This cover closes the power outlet on a servo motor's side and holds the cable. Origin midway between its screws on the metal face, z outward, y toward the cable's exit.

- Face: 30 mm wide, y = -17 to 14. It is two pads, the frame's and, behind y = -8.5, the rear bracket's, which differ in height by 0.1 mm at most. Two M2.5 x 8 screws at x = ±10.75, with 0.5 mm washers, 6 mm across, entering by 2.7 mm.
- Seal: 2 mm rubber rim, to be held at 1.6 mm, with a bush round the cable that should end up 10.3 mm across, from y = 8.9 to 12.5.
- Cable: 7.5 mm, centre at z = 6.1. A six-sided ring on it, 8.9 mm across flats, y = 6.4 to 8.9, must take pull, push and twist.
- Phase plug at y = -12.9, 14.4 wide, 4 high: the cover must keep it from backing out.
- Earth screw at (-2.8, 1.2), 4 high.

Stay below z = 20. Live 200 V parts inside, 100 °C, hose water. 20,000 a year.

Live parts and heat call for a flame-retardant insulator: PBT with 30% glass in a UL 94 V-0 grade, injection moulded. Every inner feature opens toward the metal face, so the tool pulls straight.

Two ears 4.8 mm thick sit hard on the frame's pad, while the walls stop 1.6 mm above it, and 1.5 to 1.7 above the bracket's. The seal's squeeze of 15 to 25% is then set by the moulding and the pads, not by the screwdriver. Walls are 1.6 mm, but 1.5 in the sloping roof and round the bush, 1.4 in the leaning back, and 1.2 in the slanting sides near y = -7.

The top is 13 mm high over the cable and slopes down toward the back, where the roof lies close over the phase plug and keeps it in. Inside, two ribs stand 0.1 mm from the ring's flats and stop a twist. A forked rib behind the ring stops a push. In front, the tunnel holds the bush, and a 1 mm lip with an 8.3 mm opening takes a pull through the rubber. Lead-ins let the ring drop in from below.

CAD program (CadQuery, mm):

```python
"""Power cover. The ears seat on the frame; the walls stop short of it and squeeze the seal."""

import math
import cadquery as cq

DRAFT = 1.5
LEAD = 0.3  # lead-in chamfers
POWER_SEAL_T, POWER_SEAL_GAP = 2, 1.6  # it lies across two pads, which differ by 0.1 at most: squeezed 15 to 25%
SMALL_CLEAR = 2.9
COVER_EAR_H = 4.8
COVER_WASHER_D = 6
COVER_EDGE = 0.8
COVER_WALL = 1.6
BUSH_WALL = 1.4
NOSE_LIP, NOSE_PLAY, BUSH_BACK = 1, 0.4, 0.5  # the lip before the bush, its play round the jacket; how far the bush stands inside
KEEPER_LOW, KEEPER_T, KEEPER_PLAY, KEEPER_LAP = 2.4, 1.4, 0.1, 0.5  # ribs beside and behind the crimp ring
POWER_SPAN = 21.5
POWER_W = 29
POWER_BACK, POWER_BAR, POWER_CREASE, POWER_FRONT, POWER_NOSE = -16.7, -4, 3, 11, 13.5
POWER_BACK_W, POWER_BAR_W, POWER_STEM_W, POWER_LOW, POWER_HIGH, POWER_AXIS = 21, 27, 15.2, 5.8, 13, 6.1
POWER_BACK_LEAN, NOSE_LEAN = 20, 4
POWER_D = 7.5
CRIMP_WALL = 0.7
POWER_CRIMP_L = 2.5


def lean(height, angle):
    return height * math.tan(math.radians(angle))


def pins(places, d, height, angle=DRAFT):
    """Tapered pins at those places: bosses when added, cored holes when subtracted."""
    return cq.Workplane("XY").pushPoints(places).circle(d / 2).extrude(height, taper=angle)


def arch(width, axis, y):
    """A round-topped section that stands on z = 0, with the cable's axis at that height."""
    foot = width / 2 + lean(axis, 2)
    return (
        cq.Workplane("XZ", origin=(0, y, 0))
        .moveTo(-foot, 0)
        .lineTo(foot, 0)
        .lineTo(width / 2, axis)
        .threePointArc((0, axis + width / 2), (-width / 2, axis))
        .close()
    )


def nose(width, axis, start, end):
    """That section along +y, from start to end, where its face leans back."""
    side = (
        cq.Workplane("YZ")
        .polyline([
            (start - 1, -1),
            (end + lean(axis + 1, NOSE_LEAN), -1),
            (end + lean(axis - POWER_HIGH, NOSE_LEAN), POWER_HIGH),
            (start - 1, POWER_HIGH),
        ])
        .close()
        .extrude(POWER_W, both=True)
    )
    return arch(width, axis, start).extrude(-(end - start + 1)).intersect(side)


def power_plan(inset=0.0):
    """The power cover's raised T."""
    bar, stem = POWER_BAR_W / 2 - inset, POWER_STEM_W / 2 - inset
    half = [(POWER_BACK_W / 2 - 0.7 * inset, POWER_BACK + inset), (bar, POWER_BAR - inset), (stem, POWER_BAR - inset), (stem, POWER_FRONT - inset)]
    inner = cq.selectors.BoxSelector(
        (-stem - 0.1, POWER_BAR - inset - 0.1, -1), (stem + 0.1, POWER_BAR - inset + 0.1, 1)
    )
    return (
        cq.Sketch()
        .polygon([*half, *[(-x, y) for x, y in half[::-1]], half[0]])
        .vertices("<Y or <X or >X")
        .fillet(2.2 - inset)
        .reset()
        .vertices(inner)
        .fillet(COVER_WASHER_D / 2 - 0.4 + inset / 4)  # round the screws
        .reset()
        .vertices(">Y")
        .fillet(0.6 if inset > 0 else 1)
        .reset()
    )


def power_wedge(inset=0.0):
    """All that lies under the power cover's sloping roof and leaning back."""
    back, kink = POWER_BACK + inset - 0.1, POWER_SEAL_T + 0.5
    side = (
        cq.Sketch()
        .polygon([
            (back, -1),
            (POWER_NOSE, -1),
            (POWER_NOSE, POWER_HIGH - inset),
            (POWER_CREASE, POWER_HIGH - inset),
            (back + lean(POWER_LOW - kink - inset, POWER_BACK_LEAN), POWER_LOW - 0.8 * inset),
            (back, kink),
            (back, -1),
        ])
        .vertices(cq.selectors.NearestToPointSelector((POWER_CREASE, POWER_HIGH - inset, 0)))
        .fillet(10)
        .reset()
    )
    return cq.Workplane("YZ").placeSketch(side).extrude(POWER_W, both=True)


POWER_BUSH = POWER_D + 2 * BUSH_WALL
POWER_SCREWS = [(i * POWER_SPAN / 2, 0) for i in (-1, 1)]
POWER_BUSH_AT = POWER_FRONT - COVER_WALL - BUSH_BACK
POWER_JACKET = POWER_BUSH_AT - POWER_CRIMP_L


def ring_keeper(jacket, axis, start, length):
    """Inside a cover: two ribs on the crimp ring's flats take a twist, and a forked rib behind it takes a push. The ring comes in from below."""
    back, flats = start - KEEPER_PLAY - KEEPER_T, jacket + 2 * (CRIMP_WALL + KEEPER_PLAY)
    height = POWER_HIGH - KEEPER_LOW
    slope = lean(height, 1)
    ribs = (
        cq.Workplane("YZ")
        .polyline([
            (back + slope, KEEPER_LOW),
            (start + length - slope, KEEPER_LOW),
            (start + length, POWER_HIGH),
            (back, POWER_HIGH),
        ])
        .close()
        .extrude(POWER_W / 2, both=True)
    )
    slot = (
        cq.Workplane("XY", origin=(0, start - KEEPER_PLAY - slope + POWER_W / 2, KEEPER_LOW))
        .rect(flats + 2 * lean(axis - KEEPER_LOW, 1), POWER_W)
        .extrude(height, taper=1)
    )
    fork = arch(jacket - 2 * KEEPER_LAP, axis, start).extrude(2 * KEEPER_T)
    wide = flats / 2 + 2 * LEAD + 0.1
    lead_in = (
        cq.Workplane("XZ", origin=(0, start - KEEPER_PLAY, KEEPER_LOW))
        .polyline([(-wide, 0), (wide, 0), (wide - 3 * LEAD, 3 * LEAD), (3 * LEAD - wide, 3 * LEAD)])
        .close()
        .extrude(-(length + 1))
    )
    return ribs.cut(slot).cut(fork).cut(lead_in)


def power_hollow():
    """Seat of the seal, room for the leads, the tunnel for the bush, and the cable's way through the lip."""
    return (
        cq.Workplane("XY")
        .placeSketch(power_plan(COVER_WALL))
        .extrude(POWER_HIGH, taper=1)
        .intersect(power_wedge(COVER_WALL))
        .cut(ring_keeper(POWER_D, POWER_AXIS, POWER_JACKET, POWER_CRIMP_L))
        .union(cq.Workplane("XY").placeSketch(power_plan(-0.2)).extrude(POWER_SEAL_GAP, taper=2))
        .union(nose(POWER_BUSH, POWER_AXIS, POWER_BUSH_AT, POWER_NOSE - NOSE_LIP))
        .union(nose(POWER_D + 2 * NOSE_PLAY, POWER_AXIS, POWER_FRONT, POWER_NOSE))
        .union(pins([(x, POWER_CREASE + 2) for x, _ in POWER_SCREWS], 3, COVER_EAR_H - COVER_WALL))  # cored out under the ears
    )


def power_body():
    rim = cq.selectors.BoxSelector(
        (-POWER_W, POWER_CREASE + 3, POWER_HIGH - 0.01), (POWER_W, POWER_NOSE, POWER_HIGH + 0.01)
    )
    return (
        cq.Workplane("XY")
        .placeSketch(power_plan())
        .extrude(POWER_HIGH + 1, taper=1)
        .intersect(power_wedge())
        .edges(rim)
        .fillet(COVER_EDGE / 2)
    )


half = POWER_W / 2
ears = (
    cq.Sketch()
    .polygon([
        (-half, POWER_BAR - 2),
        (half, POWER_BAR - 2),
        (half, POWER_CREASE + 2),
        (half - 4, POWER_NOSE - 1),
        (4 - half, POWER_NOSE - 1),
        (-half, POWER_CREASE + 2),
        (-half, POWER_BAR - 2),
    ])
    .vertices()
    .fillet(2)
    .reset()
)
cover = (
    cq.Workplane("XY")
    .placeSketch(ears)
    .extrude(COVER_EAR_H, taper=2)
    .union(power_body())
    .union(nose(POWER_BUSH + 2 * COVER_WALL - 0.2, POWER_AXIS, POWER_FRONT - 1, POWER_NOSE))
    .cut(power_hollow())
    .cut(pins(POWER_SCREWS, SMALL_CLEAR + 0.1, COVER_EAR_H, 1))
)

result = cover
```
